- Carries a motor controller across the rear of each of a drone's two booms, and takes one screw of the hatch above.
- Datum: boom centre plane (y = 0), controller's middle (x = 0), its underside (z = 0).
- Controller: 78 g, with ear holes of 3.2 mm at x = -41 and 41, 20 mm to the inboard side.
- Hatch screw: x = 53, 22 mm to the outboard side; the hatch rests at z = 14.
- Screws of controller and hatch: tapping screws 2.9 x 9.5.
- Boom skin: inner faces about 35.5 mm from the centre plane at z = 0; the keel lies about 30 mm below.
- Load: 3 g and rotor vibration; the controller gives off 22 W in hover, with its own fan.
- Inboard is right in one boom and left in the other.
- 300 a year.

At 3 g the controller weighs 2.3 N, so the shelf can be thin; it needs good screw seats and a wide bond to the skins. It is a 2 mm plate, 104 mm long, whose edges follow the boom's inside.

Two millimetres hold no tapping screw, so bosses of 7 mm reach down to 9 mm under the seat, with 2.3 mm pilots. The hatch screw gets a post of 8 mm that rises to z = 14.

Both features appear on both sides of the centre plane: four bosses and two posts, half of them idle. The same piece then serves either boom, and the line stocks one part for 300 places. Sintered PA12 makes the spare ones for about a gram a shelf and stands the controller's warmth.

The part in FreeCAD (millimetres):

```python
"""Rear shelf. x and z are the drone's, y counts from the boom's centre plane: the brief's datum lies at x = 660, y = 0, z = 324."""

import math
import FreeCAD as App
import Part
from FreeCAD import Vector

SIDES = (-1, 1)  # left, right
GLUE = 0.12
DRAFT = 1.5  # pod and booms fall away so much from their seam
UP, DOWN = Vector(0, 0, 1), Vector(0, 0, -1)
BOOM_SKIN = 0.67
HUB_X = (-53, 1118)
CANT = 8  # the lift motors lean outward
MOTOR_Z = 331
CUP_RIM = 17
CUP = [(-54, 4, 340), (-52, 15, 336), (-47, 27, 333), (-38, 38, 332), (-27, 47, 331), (-14, 52, 331), (0, 54, 331), (25, 51, 331)]  # x, half width, bottom
BOOM = [*((HUB_X[0] + x, half, bottom, 367, 5, 5, MOTOR_Z + CUP_RIM, CANT) for x, half, bottom in CUP),
        (-3, 43, 330, 368, 4.2, 4.4, 348, 5), (22, 35, 329, 370, 3.4, 3.6, 349, 0), (54, 31, 328, 372, 3, 3, 349, 0),
        (98, 31, 323, 374, 3, 3, 349, 0), (184, 35, 313, 376, 3.2, 3, 346, 0), (287, 37, 302, 376, 3.4, 3, 343, 0),
        (400, 37, 298, 376, 3.4, 3, 342, 0), (600, 37, 294, 376, 3.4, 3, 342, 0), (720, 37, 293, 376, 3.4, 3, 342, 0),
        (831, 35, 304, 375, 3.2, 3, 344, 0), (927, 32, 317, 374, 3, 3, 347, 0), (1000, 31, 326, 372, 3, 3, 349, 0),
        (1043, 35, 328, 370, 3.4, 3.6, 349, 0), (1068, 43, 330, 368, 4.2, 4.4, 348, 5),
        *((HUB_X[1] - x, half, bottom, 367, 5, 5, MOTOR_Z + CUP_RIM, CANT) for x, half, bottom in CUP[::-1])]
BIG_PILOT = 2.3
BOOM_HATCH_Z = 338
BOOM_SCREW_X = (403, 713)
BOOM_SCREW_Y = 22
SHELF_THICK = 2
BOOM_LEAD_Y = 20
ESC_X = (348, 660)
ESC_Z = 324
ESC_EAR = 41


def smooth(rows, count, shape=(1, 2, 3)):
    """Rows at even steps, on curves that pass through the given ones and never overshoot them."""
    steps = [math.hypot(b[0] - a[0], max(abs(b[i] - a[i]) for i in shape)) for a, b in zip(rows, rows[1:])]
    rates = [[(v - u) / h for u, v in zip(a, b)] for a, b, h in zip(rows, rows[1:], steps)]
    slopes = [rates[0], *([2 * p * q / (p + q) if p * q > 0 else 0 for p, q in zip(a, b)] for a, b in zip(rates, rates[1:])), rates[-1]]
    out = []
    for i in range(count):
        s, k = i * sum(steps) / (count - 1), 0
        while k < len(steps) - 1 and s > steps[k]:
            s, k = s - steps[k], k + 1
        t, h = s / steps[k], steps[k]
        out.append(tuple((1 + 2 * t) * (1 - t) ** 2 * a + t * (1 - t) ** 2 * h * p + t * t * (3 - 2 * t) * b + t * t * (t - 1) * h * q
                         for a, b, p, q in zip(rows[k], rows[k + 1], slopes[k], slopes[k + 1])))
    return out


def rim(row, up, t, draft):
    """A point of a row's outline, from the widest line (t = 0) to the seam above or below (t = 1). Fullness 2 is an ellipse, 5 nearly square."""
    x, half, bottom, top, above, below, mid, _ = row
    high, power = (top - mid, above) if up > 0 else (mid - bottom, below)
    angle = t * math.pi / 2 + 0.1 * math.sin(2 * math.pi * t)
    out, rise = abs(math.cos(angle)), abs(math.sin(angle))
    out, rise = (v * (out ** power + rise ** power) ** (-1 / power) for v in (out, rise))
    return Vector(x, half * out, mid + up * (high - half * out * math.tan(math.radians(draft))) * rise)


def section(before, row, after, wall, draft):
    """A row's outline across x, set in by a wall that is measured square to the surface."""
    spans, step, edges = 9, 0.001, []

    def spot(up, t):
        way = (rim(row, up, min(t + step, 1), draft) - rim(row, up, max(t - step, 0), draft)).normalize()
        outward, lengthwise = Vector(0, up * way.z, -up * way.y), rim(after, up, t, draft) - rim(before, up, t, draft)
        return rim(row, up, t, draft) - outward * (wall * math.hypot(1, lengthwise.dot(outward) / lengthwise.x))

    for up in (1, -1):
        points = [spot(up, k / spans) for k in range(spans + 1)]
        ways = [UP * (up * (points[1] - points[0]).Length), (spot(up, 0.99) - spot(up, 0.98)) * (100 / spans)]
        points[0], points[-1] = Vector(row[0], (spot(1, 0).y + spot(-1, 0).y) / 2, row[6]), Vector(row[0], 0, points[-1].z)
        for s in SIDES:
            curve = Part.BSplineCurve()
            curve.interpolate(Points=[mirrored(p, s) for p in points], Parameters=[float(k) for k in range(spans + 1)],
                              InitialTangent=mirrored(ways[0], s), FinalTangent=mirrored(ways[1], s))
            edges.append(curve.toShape())
    wire = Part.Wire(edges)
    wire.rotate(Vector(row[0], 0, row[6]), Vector(1, 0, 0), -row[7])
    return wire


def hull(rows, span, wall, draft):
    """A smooth solid along x through those rows that reach over the span; with a wall, the room inside it."""

    def near(k):
        return rows[min(max(k, 0), len(rows) - 1)]

    return Part.makeLoft([section(near(k - 1), row, near(k + 1), wall, draft) for k, row in enumerate(rows)
                          if near(k + 3)[0] > span[0] and near(k - 3)[0] < span[1] and min(row[1], (row[3] - row[2]) / 2) > 3 * wall],
                         True, False, False, 8)


def block(x, y, z):
    """A box between three pairs of limits."""
    return Part.makeBox(x[1] - x[0], y[1] - y[0], z[1] - z[0], Vector(x[0], y[0], z[0]))


def peg(at, way, d, length):
    return Part.makeCylinder(d / 2, length, Vector(*at), way)


def mirrored(v, side):
    return Vector(v.x, side * v.y, v.z)


def boom_lining(span):
    rows = smooth(BOOM, round((BOOM[-1][0] - BOOM[0][0]) / 13))
    return hull(rows, span, BOOM_SKIN + GLUE, DRAFT)


end = 1

ears, post = [ESC_X[end] + e * ESC_EAR for e in SIDES], BOOM_SCREW_X[end]
span = (ears[0] - 5, post + 5)
plate = boom_lining(span).common(block(span, (-100, 100), (ESC_Z - SHELF_THICK, ESC_Z)))
plate = plate.fuse([peg((x, s * BOOM_LEAD_Y, ESC_Z), DOWN, 7, 9) for x in ears for s in SIDES]
                   + [peg((post, s * BOOM_SCREW_Y, ESC_Z - 1), UP, 8, BOOM_HATCH_Z - ESC_Z + 1) for s in SIDES]).removeSplitter()
plate = plate.cut([peg((x, s * BOOM_LEAD_Y, ESC_Z), DOWN, BIG_PILOT, 9) for x in ears for s in SIDES]
                  + [peg((post, s * BOOM_SCREW_Y, BOOM_HATCH_Z), DOWN, BIG_PILOT, 11) for s in SIDES])

result = plate.removeSplitter()
Part.show(result)
```
